Two finned brushes spin under the nose of a pool robot. A cover is needed between them and the sensors and leads above; it also clamps two sensor cases and carries two water probes.

Datum: floor under the front axle; x across, y rearward, z up, mm.

- Brush axis y/z −53.4/46.2; fin tips reach a radius of 47.6, out to x ±129.
- Chassis ears: inner faces at x ±130. Chassis shelf: front edge at y −12, z 102. Shell ahead: inside radius 79 about y/z 0/86.5.
- Four 3.5 × 13 screws, driven upward at x ±96 and ±120, y −38. They pass through sensor ears 2.5 thick, underside z 131, into the shell.
- M6 probes at x ±98, y −21: flange on z 102, nut 5 below it.
- Load: thrown grit and the probes' nuts. Chlorinated water, and sun through the shell's grip slot, which is open right through above the cover at x ±84, y −55 to −16.
- 30,000 a year.

The fins set the shape. I draw a 3 mm wall concentric with the brush at an inside radius of 48.6 mm, which leaves 1.0 mm to the fin tips. Just short of the top it leaves the circle, runs straight on, rising at 5°, and stops 1 mm short of the chassis shelf.

I mould it in black ASA. The load is little and ABS would bear it, but sun falls on the arch through the grip slot and makes ABS brittle. ASA stands the sun and shrinks about as much, so the shape would be the same in either. The parting follows the arch.

The sensor ears are some 30 mm above the arch. Four hollow towers, 11.6 mm across at the top, climb to them. The screw heads go up inside 7.4 mm bores and bear on a 2.4 mm end wall, so the short screw still has 13 − 2.4 − 2.5 = 8.1 mm in the shell.

The wall slopes where the probes sit, so each gets a 12 mm boss with level faces 5 mm apart for flange and nut, and a 6.2 mm hole.

The model, in FreeCAD:

```python
"""Baffle, in black ASA: sun reaches it through the grip slot."""

import math
import FreeCAD as App
import Part
from FreeCAD import Vector

DRAFT = 0.6
SIDES = (-1, 1)
UP = Vector(0, 0, 1)
DOWN = Vector(0, 0, -1)
CLEAR = {2.2: 2.5, 2.9: 3.3, 3.5: 3.9, 4.2: 4.6}
TRACK_R = 86.5
AXLE_Z = TRACK_R
TRAIN_ANGLE = 217
ROLLER_REACH = 66.9


def polar(r, angle):
    return r * math.cos(math.radians(angle)), r * math.sin(math.radians(angle))


def on_train(reach):
    """y and z of a place on the line from the front axle to the brush axis."""
    y, z = polar(reach, TRAIN_ANGLE)
    return y, AXLE_Z + z


ROLLER = on_train(ROLLER_REACH)
BRUSH_R = 47
ROLLER_X = (4.2, 129.2)
SHELF_Y = -12
BAFFLE_WALL, BAFFLE_END = 3, SHELF_Y - 1
PROBE = (98, -21, 102)
PROBE_BOSS = (12, 5)
EYE_X = 108
EYE_SCREWS, EYE_SCREW_Y, EYE_TOP, EYE_EAR = (-12, 12), -38, 133.5, 2.5


def lean(length, draft=DRAFT):
    return length * math.tan(math.radians(draft))


def rod(at, way, d, length, draft=0):
    """A round pin from at along way; with draft it narrows toward its end."""
    if draft:
        return Part.makeCone(d / 2, d / 2 - lean(length, draft), length, Vector(*at), way)
    return Part.makeCylinder(d / 2, length, Vector(*at), way)


def prism(face, start, end):
    """The face, drawn at x = 0, raised along x from one level to another."""
    return face.translated(Vector(start, 0, 0)).extrude(Vector(end - start, 0, 0))


def baffle_side(drop=0):
    """The baffle's top, seen from the side, and all below it."""
    (y, z), r = ROLLER, BRUSH_R + 4.6 - drop
    arc = [Vector(0, y + dy, z + dz) for dy, dz in (polar(r, a) for a in (115, 105, 95))]
    corners = [arc[-1],
               Vector(0, BAFFLE_END, arc[-1].z + lean(BAFFLE_END - arc[-1].y, 5)),
               Vector(0, BAFFLE_END, 60),
               Vector(0, arc[0].y - 1, 60),
               arc[0]]
    edges = [Part.Arc(*arc).toShape()]
    edges += [Part.LineSegment(a, b).toShape() for a, b in zip(corners, corners[1:])]
    return Part.Face(Part.Wire(edges))


def baffle_towers():
    return [(s * EYE_X + dx, EYE_SCREW_Y) for s in SIDES for dx in EYE_SCREWS]


def probe_seats(drop=0):
    x, y, z = PROBE
    return [(s * x, y, z - drop) for s in SIDES]


top, (boss, high) = EYE_TOP - EYE_EAR, PROBE_BOSS
below = prism(baffle_side(BAFFLE_WALL), -140, 140)

baffle = prism(baffle_side(), -ROLLER_X[1], ROLLER_X[1])
baffle = baffle.fuse([rod((*at, top), DOWN, 11.6, 36, -DRAFT) for at in baffle_towers()]).removeSplitter()
baffle = baffle.cut(below)
baffle = baffle.cut(Part.makeBox(280, 20, 40.4, Vector(-140, -90, 50)))
for at in baffle_towers():
    baffle = baffle.cut(rod((*at, top - 2.4), DOWN, 7.4, 40, -DRAFT))
    baffle = baffle.cut(rod((*at, top + 1), DOWN, CLEAR[3.5], 5))
baffle = baffle.fuse([rod(at, way, boss, high / 2, -DRAFT)
                      for drop, way in ((0, DOWN), (high, UP)) for at in probe_seats(drop)]).removeSplitter()
baffle = baffle.cut([rod(at, DOWN, 6.2, high, -DRAFT) for at in probe_seats()])

result = baffle.removeSplitter()
Part.show(result)
```
